Our robot's electronics sit in an open-ended metal trough. You design the wall that closes its rear end. Datum: trough centre line, glass level.

- Trough: 322 mm wide outside, underside at z 40, lower corners of 4 mm outside radius. Its top edges carry a gasket rim, top face at z 194, reaching 22 mm outward. The rim must continue across your part.
- The lid's standoffs need 7.1 mm holes in the rim at x ±50 and ±150, 14 mm out from the wall.
- At z 166: M16 cable glands at x ±132, a battery isolator with a 22 mm neck 56 mm to one side of centre, and an aerial with an M6 neck at centre.

The isolator is turned by hand. Hose water hits this wall, and the box must reach IP65. Quantity: 50 a year.

To reach IP65 the wall must join the trough without a gap and carry the gasket at the same height. I make it of 2 mm 5052, laser-cut with one fold, then welded on and powder coated with the box.

The outline follows the trough's section, 322 mm wide with 4 mm lower corners, so the weld runs along a close joint. At the top the sheet folds outward into the rim, 22 mm from the wall. The rim's ends are mitred to meet those of the side walls, so the gasket crosses the corners on one level.

All openings are cut with the outline: 16.2 mm for the glands, 22.3 mm for the isolator and 6.5 mm for the aerial. They sit in one row, 28 mm below the rim's top. The lid's standoffs press into the four rim holes, outside the sealed space, so its screws open no way in for water.

The part in build123d (millimetres):

```python
"""Switch panel. The rear wall of the electronics box."""

from math import radians, sin, tan
from build123d import *

SIDES = (-1, 1)
PILLAR_D = 7.1
SKIN_T = 2
FLOOR_Z = 40
BOX_X = 161
BOX_YS = (90, 270)
BOX_RIM = 22
BOX_Y, BOX_TOP, PILLAR_OUT = sum(BOX_YS) / 2, 194, 14
PILLARS = [(s * (BOX_X + PILLAR_OUT), BOX_Y + y) for s in SIDES for y in (-50, 50)] + [(x, y + s * PILLAR_OUT) for s, y in zip(SIDES, BOX_YS) for x in (-150, -50, 50, 150)]
PANEL_PILLARS = PILLARS[-4:]
PANEL_Z = 166
SWITCH_X = -56
PANEL_HOLE = 22.3
AERIAL_HOLE = 6.5
GLAND_HOLE = 16.2
REAR_GLAND_X = 132


def outline(corners):
    """A face through corners (x, y) or (x, y, radius)."""
    points, arcs, ends = [Vector(*c[:2]) for c in corners], [], []
    for k, (corner, p) in enumerate(zip(corners, points)):
        u, v = (points[k - 1] - p).normalized(), (points[(k + 1) % len(points)] - p).normalized()
        half, r = radians(u.get_angle(v)) / 2, corner[2] if len(corner) > 2 else 0
        ends.append((p + u * (r / tan(half)), p + v * (r / tan(half))))
        if r:
            arcs.append(Edge.make_three_point_arc(ends[-1][0], p + (u + v).normalized() * r * (1 / sin(half) - 1), ends[-1][1]))
    lines = [Edge.make_line(a[1], b[0]) for a, b in zip(ends, ends[1:] + ends[:1]) if (a[1] - b[0]).length > 1e-6]
    face = Face(Wire.combine(lines + arcs)[0])
    return face if face.normal_at().Z > 0 else -face


def both_ways(corners):
    """The corners, followed by their mirror image in x."""
    return [*corners, *((-x, *rest) for x, *rest in reversed(corners))]


def place(origin, z, x):
    return Plane(origin=origin, x_dir=x, z_dir=z).location


def setback(angle, t):
    """From the corner of a sheet's outer faces to where the bend begins."""
    return 2 * t * tan(radians(angle) / 2)


def fold(sheet, at, heading, width, angle, corners, t):
    """Folds a flange down (up, if the angle is negative) from a sheet that lies under the place sheet, and returns the flange's place: y leads away from the bend."""
    edge = sheet * Pos(*at) * Rot(0, 0, heading - 90)
    pivot = Pos(0, 0, -2 * t if angle > 0 else t)
    revolve(edge * Plane.XZ.location * outline([(-width / 2, -t), (width / 2, -t), (width / 2, 0), (-width / 2, 0)]), (-Axis.X if angle > 0 else Axis.X).located(edge * pivot), abs(angle))
    flange = edge * pivot * Rot(-angle, 0, 0) * pivot.inverse()
    slab(flange, corners, t)
    return flange


def slab(sheet, corners, t, mode=Mode.ADD):
    extrude(sheet * outline(corners), t, dir=-Plane(sheet).z_dir, mode=mode)


def pierce(places, d, depth):
    with Locations(*places):
        Hole(d / 2, depth)


def spots(points, z=0):
    return [Pos(x, y, z) for x, y in points]


REAR_GLANDS = [place((s * REAR_GLAND_X, BOX_YS[1], PANEL_Z), (0, 1, 0), (1, 0, 0)) for s in SIDES]
SWITCH_AT, AERIAL_AT = (place((x, BOX_YS[1], PANEL_Z), (0, 1, 0), (1, 0, 0)) for x in (SWITCH_X, 0))


def rim(sheet, at, width):
    """A mitred flange for the gasket, folded outward from the top of a wall."""
    reach = BOX_RIM - SKIN_T
    fold(sheet, at, 90, width, -90, both_ways([(width / 2, 0), (width / 2, 1), (width / 2 + 4.7, 1), (width / 2 + reach + 3.7, reach)]), SKIN_T)


face, top, inside = place((0, BOX_YS[1], 0), (0, 1, 0), (-1, 0, 0)), BOX_TOP - setback(90, SKIN_T), BOX_X - SKIN_T - 0.2
with BuildPart() as panel:
    slab(face, both_ways([(BOX_X, FLOOR_Z, 2 * SKIN_T), (BOX_X, top - 3), (inside, top - 1), (inside, top)]), SKIN_T)
    rim(face, (0, top), 2 * inside)
    for places, d in ((REAR_GLANDS, GLAND_HOLE), ([SWITCH_AT], PANEL_HOLE), ([AERIAL_AT], AERIAL_HOLE), (spots(PANEL_PILLARS, BOX_TOP), PILLAR_D)):
        pierce(places, d, SKIN_T)

result = panel.part
```
